The trucks of a cutting gantry are welded boxes that straddle a rail. This is the wall on the table's side, 120 a year.

Datum: the rail's top, at the middle of the truck's length. Two 25 mm axles cross the box at 450 mm each way, 62 mm up; their wheels are 124 mm across and must run parallel. Roller plates are welded inside from 530 to 595 mm out, 23 to 42 mm up. On the left-hand truck an M8 locking bolt enters each from this side, 558 mm out and 32.5 mm up; one design serves both trucks. The drive's shelf and ribs are welded on within 95 mm of the middle, 47 to 257 mm up. A flange 350 mm long lies on top, its underside at 517.6 mm.

A 4.8 mm plate, bent to 5 mm inside radius, will close the ends along your outline. Keep 15 mm above the rail, since end stops reach 9 mm. Each axle brings 1.8 kN to this wall; in a jam a roller plate brings 9.6 kN sideways.

The wall must tie low, widely spaced wheels to a short flange high above them. I give it a nose, a slope and a neck. The nose is 1,200 mm long overall, to take in the roller plates, and 128 mm high at its ends. The neck is 330 mm long, so the flange stands out 10 mm at each end for its weld.

The lower edge is 18 mm above the rail, 9 mm clear of the stops. The nose's corner has a 9.8 mm radius, the outside of the end plate's bend.

S235 plate, 7.9 mm thick, welds well and is ample at the axles: 1,800 / (25 x 7.9) = 9 MPa. The outline is laser-cut. The axle holes are reamed in line through the finished truck, because welding would pull ready-made holes out of line. Two 9 mm holes let the locking bolts through.

The part in CadQuery (millimetres):

```python
"""Truck inner side, drawn lying flat: x runs along the truck, y up from the rail's top, and z = 0 is the face toward the table."""

import cadquery as cq

PLATE, PLATE_R = 4.76, 5  # the bent end plate: thickness, inside radius
T8 = 7.94
T10 = 9.53
T16 = 15.88
T19 = 19.05
CLEAR = {3: 3.4, 4: 4.5, 5: 5.5, 6: 6.6, 8: 9, 10: 11, 12: 13.5}  # ISO 273 medium
RAIL_TOP = 450
TRUCK_L = 1200
TRUCK_SKIRT = 18
NOSE_TOP = 146
NECK_L = 330
NECK_Z = 493
WHEELBASE = 900
WHEEL_D = 124
WHEEL_BEARING = (25, 52, 15)
ROLLER_Y = 558
ROLLER_PLATE_Z = 23
LOCK_BOLT_Z = ROLLER_PLATE_Z + T19 / 2
BEAM = 180
BEAM_Z = 1083
PAD_Z = BEAM_Z - BEAM / 2 - T16 - RAIL_TOP
NECK_TOP = PAD_Z - T10


def truck_side():
    half = [(TRUCK_L / 2, TRUCK_SKIRT), (TRUCK_L / 2, NOSE_TOP), (NECK_L / 2, NECK_Z), (NECK_L / 2, NECK_TOP)]
    return (
        cq.Workplane("XY")
        .polyline(half + [(-x, y) for x, y in half[::-1]])
        .close()
        .extrude(T8)
        .edges("|Z")
        .filter(lambda e: abs(e.Center().y - NOSE_TOP) < 0.01)
        .fillet(PLATE_R + PLATE)
        .edges("|Z")
        .filter(lambda e: abs(e.Center().y - NECK_Z) < 0.01)
        .fillet(PLATE_R)
        .faces(">Z")
        .workplane(origin=(0, 0, 0))
        .pushPoints([(s * WHEELBASE / 2, WHEEL_D / 2) for s in (-1, 1)])
        .hole(WHEEL_BEARING[0])
    )


result = (
    truck_side()
    .faces(">Z")
    .workplane(origin=(0, 0, 0))
    .pushPoints([(s * ROLLER_Y, LOCK_BOLT_Z) for s in (-1, 1)])
    .hole(CLEAR[8])
)
```
